- Job: close the body of a folding drone frame from above and hold down the four arms.
- Datum: body centre, x across, y aft, mm. The plate lies on everything below.
- Pillars with M3 threads: (±70,-139), (±48,160), (±57,-141), (±25.5,-50), (±25.5,51), (±58,180.5), (41,-104), (±28,-124).
- Arm clips taking M3 screws: (±100.4,-166.7), (±96,-174.6), (±60.5,-102), (±51.5,-102), (±82.7,183.9), (±79.4,192.2), (±38.5,117), (±29.5,117).
- Clip pegs, 2 mm across, 0.8 high: (±94.2,-164.4), (±90.8,-170.5), (±59.5,-108.5), (±52.5,-108.5), (±76.3,182.4), (±73.7,188.9), (±37.5,123.5), (±30.5,123.5).
- Side plates: 1.5 thick, outer faces x=±30, 8 mm tabs at y=-97, 2, 102.
- Aerial mast: 2.5 mm holes at (±12,-77), (0,-87), (0,-77), (0,-67). Rear aerial: one more such hole at (0,168).
- Parked motors pass over it: its upper face stays within 2 mm of the pillars' ends, and its edge within x=±33.5 from y=-65 to -15.
- Load: 58 N upward at each outer clip, shared equally with the bottom plate, which has the same horns and is tied to this one by the clips. The flight controller at (0,2) must be reachable.
- 3,000 a year, outdoors.

The plate has to be flat, light and no thicker than the 2 mm allowed. I rout it from 1.5 mm carbon-epoxy sheet, underside up, because the clips' pegs get blind holes there: 2.1 mm across and 1 mm deep. The pegs are 0.8 mm high, so they don't bottom, and 0.5 mm of sheet stays over them.

Horns follow the lines from pivots to outer clips, and the waist stays within 33 mm of the centre line to let parked motors by. A 32 × 51 mm window gives access to the flight controller. Chevrons, triangles and a V-slot take out weight elsewhere. All inside corners are 0.8 mm or more, which suits a small carbide burr. The carbon dust is drawn off at the cut, as it is harmful to breathe.

Strength decides the material. In phenolic laminate, like the bottom plate, this plate would take half of the 58 N up at an outer clip, 29 N. The weakest section is the rear horn at the inner end of its slot, 37 mm from where the clip bears, with 20 mm of width left: 29 × 37 / (20 × 1.5² / 6) gives about 143 MPa, and that laminate bears about 50. So the sheet is carbon-epoxy, with plies at 0, 90 and ±45 degrees because the horns run aslant. Being far stiffer than the phenolic bottom plate, it doesn't share the load evenly but takes up to the whole 58 N: 58 × 37 / (20 × 1.5² / 6), about 286 MPa. Carbon-epoxy, good for some 500 MPa, bears it, and a load test has to confirm that. The aluminium pillars are anodised, which holds off corrosion where they touch the carbon.

The model, in CadQuery:

```python
"""Top plate."""

import math
import cadquery as cq

SHEET = 1.5                             # carbon-epoxy, plies at 0, 90 and +-45 degrees
BAY = 21
TOP_Z = 200                             # upper face of the top plate
ARM_Z = TOP_Z - SHEET - BAY / 2
ROUTED_R = 0.8                          # inside corners left by the burr
M3_CLEAR = 3.2
WAIST = 33                              # half width
NOSE_Y = -156
FRONT_HORN = [(56, NOSE_Y), (96, -181), (113.5, -154), (78, -129.5), (78, -98)]
REAR_HORN = [(WAIST, 97), (56, 110), (56, 154), (93, 171), (80, 200)]
TOP_FLANK = [(32, -98), (32, -91), (30, -89), (30, -59), (WAIST, -56)]
TOP_TAIL = (30, 172)
FRONT_HORN_SLOT = ((84, -148), 23, 7, -33)          # centre, length, width, angle
REAR_HORN_SLOT = ((63, 170), 23, 9, 24)
FRONT_LOBE_WINDOW = ((69.5, -114.5), 10, 15, 0)
REAR_LOBE_WINDOW = ((47.5, 132.5), 8, 17, 0)
TAIL_WINDOW = ((30, 149), 12, 12, 0)
NOSE_WINDOW = [(0, -149), (44.5, -149), (0, -115)]
VEE_SLOT, VEE_R = [(0, -106), (21, -87.5), (19.3, -85.6), (0, -102.6)], 1.2
SHOULDER_WINDOW = [(48.5, -133), (48.5, -112), (35, -112)]
BAY_WINDOW_Y, BAY_WINDOW = 2, (32, 51)
BAY_GUSSET = [(3.5, 32), (17.5, 32), (3.5, 63)]     # about the middle of the bay window
CHEVRON = [(3, 103), (3, 95), (15.5, 68.5), (20.5, 71), (7, 103)]
CHEVRON_PITCH, CHEVRONS = 27, 3
MAST_Y, MAST_PATTERN, MAST_HOLE = -77, (24, 20), 2.5
AERIAL_Y = 168
SIDE_X = 30                             # outer face
TAB_YS, TAB_L = (-97, 2, 102), 8
TAB_END_PLAY = 0.02
TAB_SIDE_PLAY = 0.1
TAB_RELIEF = 2.8                        # across a slot's ends, so that they bear flat on the tab
SPACER_PAIRS = [(57, -141), (25.5, -50), (25.5, 51), (58, 180.5)]
LONE_SPACER = (41, -104)
BRACE_AT = (28, -124)
PEG_HOLE = 2.1
PEG_SUNK = 1
FRONT_PIVOT, FRONT_SWEEP = (70, -139), -29
REAR_PIVOT, REAR_SWEEP = (48, 160), 21.5
HORN_CLIP_AT = {"front": 40, "rear": 41}
PARK_CLIP_AT = {"front": 37, "rear": 43}
CLIP_SCREWS = (9.5, 18.5)               # from the tube's axis
CLIP_PEGS, CLIP_PEG_AT = (10.5, 17.5), -6.5
SIDES = (1, -1)


def both_halves(points):
    """A whole outline from its +X half."""
    return points + [(-x, y) for x, y in reversed(points) if x]


def flipped(points, sx=1, sy=1, dy=0):
    return [(sx * x, sy * y + dy) for x, y in points]


def routed(points, radius=ROUTED_R):
    """A polygon with every corner rounded, as thick as the sheet."""
    return cq.Workplane("XY").polyline(points).close().extrude(SHEET).edges("|Z").fillet(radius)


def window_pair(centre, length, width, angle):
    """A rectangular window and its mirror image."""
    window = (
        cq.Workplane("XY")
        .rect(length, width)
        .extrude(SHEET)
        .edges("|Z")
        .fillet(ROUTED_R)
        .rotate((0, 0, 0), (0, 0, 1), angle)
        .translate((centre[0], centre[1], 0))
    )
    return window.mirror("YZ", union=True) if centre[0] else window


def arm_place(end, side, along=0, folded=False):
    """On an arm's axis: X outward, Y away from the way it folds, Z along its pivot."""
    (x, y), sweep = (FRONT_PIVOT, FRONT_SWEEP) if end == "front" else (REAR_PIVOT, REAR_SWEEP)
    aft = 1 if end == "rear" else -1
    angle = math.radians(-90 * aft if folded else sweep)
    outward = cq.Vector(side * math.cos(angle), math.sin(angle), 0)
    origin = cq.Vector(side * x, y, ARM_Z) + outward * along
    return cq.Location(cq.Plane(origin, outward, cq.Vector(0, 0, side * aft)))


def clip_place(end, side, parking):
    if parking:
        turned = cq.Location(cq.Vector(0, 0, 0), cq.Vector(1, 0, 0), 180)
        return arm_place(end, side, PARK_CLIP_AT[end], folded=True) * turned
    return arm_place(end, side, HORN_CLIP_AT[end])


def plan(place):
    return place.toTuple()[0][:2]


ARMS = [(end, side) for end in ("front", "rear") for side in SIDES]
CLIPS = [clip_place(end, side, parking) for parking in (False, True) for end, side in ARMS]
PIVOTS = [plan(arm_place(*arm)) for arm in ARMS]
SPACERS = [(side * x, y) for x, y in SPACER_PAIRS for side in SIDES] + [LONE_SPACER]
BRACES = [(side * BRACE_AT[0], BRACE_AT[1]) for side in SIDES]
CLIP_HOLES = [plan(clip * cq.Location(cq.Vector(0, y, 0))) for clip in CLIPS for y in CLIP_SCREWS]
CLIP_PEG_HOLES = [
    plan(clip * cq.Location(cq.Vector(CLIP_PEG_AT, y, 0))) for clip in CLIPS for y in CLIP_PEGS
]


def drilled(points, diameter, depth=SHEET):
    return cq.Workplane("XY").pushPoints(points).circle(diameter / 2).extrude(depth)


def cut_shared(plate):
    """What the top and the bottom plate have in common."""
    for window in (FRONT_HORN_SLOT, REAR_HORN_SLOT, FRONT_LOBE_WINDOW, REAR_LOBE_WINDOW):
        plate = plate.cut(window_pair(*window))
    tabs = [(side * (SIDE_X - SHEET / 2), y) for side in SIDES for y in TAB_YS]
    span = TAB_L + TAB_END_PLAY - 2 * ROUTED_R
    ends = [(x, y + s * span / 2) for x, y in tabs for s in SIDES]
    plate = plate.cut(
        cq.Workplane("XY").pushPoints(tabs).rect(SHEET + TAB_SIDE_PLAY, span).extrude(SHEET)
    )
    plate = plate.cut(
        cq.Workplane("XY").pushPoints(ends).slot2D(TAB_RELIEF, 2 * ROUTED_R).extrude(SHEET)
    )
    return plate.cut(drilled(PIVOTS + SPACERS + BRACES + CLIP_HOLES, M3_CLEAR))


plate = routed(both_halves(FRONT_HORN + TOP_FLANK + REAR_HORN + [TOP_TAIL]))
plate = cut_shared(plate)
plate = (
    plate.cut(routed(both_halves(NOSE_WINDOW[1:])))
    .cut(routed(both_halves(VEE_SLOT), VEE_R))
    .cut(window_pair(*TAIL_WINDOW))
    .cut(window_pair((0, BAY_WINDOW_Y), *BAY_WINDOW, 0))
)
for side in SIDES:
    plate = plate.cut(routed(flipped(SHOULDER_WINDOW, side)))
    for way in SIDES:
        plate = plate.cut(routed(flipped(BAY_GUSSET, side, way, BAY_WINDOW_Y)))
    for row in range(CHEVRONS):
        plate = plate.cut(routed(flipped(CHEVRON, side, dy=row * CHEVRON_PITCH)))

across, along = (size / 2 for size in MAST_PATTERN)
mast_holes = [(0, MAST_Y), (0, AERIAL_Y)]
mast_holes += [(s * across, MAST_Y) for s in SIDES]
mast_holes += [(0, MAST_Y + s * along) for s in SIDES]
plate = plate.cut(drilled(mast_holes, MAST_HOLE))
plate = plate.cut(drilled(CLIP_PEG_HOLES, PEG_HOLE, PEG_SUNK))

result = plate
```
